- Closes the opening through which a sewing machine's crank chamber is reached from behind.
- Opening: 45 mm wide, 68 mm high, in a milled iron pad 70 × 93 mm.
- Four M4 threads in the pad, at the corners of a rectangle 58 mm wide and 80 mm high. The opening's lower edge is 6 mm above the lower pair, and its side edge 6 mm from the pair farther from the pulley.
- A cork gasket, 1.2 mm thick, is squeezed to 1 mm.
- Oil stands 9 mm above the opening's lower edge and is splashed hard against the inside.
- A sheet belt hood lies flat on the outside and shares the two screws on the pulley side.
- 300 a year.

This cover has to press a cork gasket evenly with only four screws, up to 80 mm apart, and with oil standing against the joint. Stiffness between the screws matters most. I use 3 mm steel sheet, which is eight times as stiff as 1.5 mm.

It is a plain flat plate, 70 × 92 mm with 6 mm corners, and covers nearly the whole pad, so the gasket is backed out to its edge. Four 4.5 mm holes match the threads. The outside stays flat too, because the belt hood has to lie on it.

A pressed cover with a rim would be lighter, but it needs a tool and gives the hood no flat seat. Laser cutting makes the outline and holes in one go, with nothing to bend or machine afterwards. Mild steel is enough, painted against rust.

The part in OpenSCAD (millimetres):

```openscad
// Rear cover.

$fn = 96;

plate = 3;
column_right = 300;
rear_screws = [for (x = [236, 294], z = [10, 90]) [x, z]];
corner_r = 6;
eps = 0.01;

module rear_outline() {
    translate([230, 4])
        square([column_right - 230, 96 - 4]);
}

module rear_cover(d = 4.5) {
    difference() {
        linear_extrude(plate)
            offset(r = corner_r)
                offset(delta = -corner_r)
                    rear_outline();

        for (p = rear_screws)
            translate([p[0], p[1], -eps])
                cylinder(d = d, h = plate + 2 * eps);
    }
}

rear_cover();
```
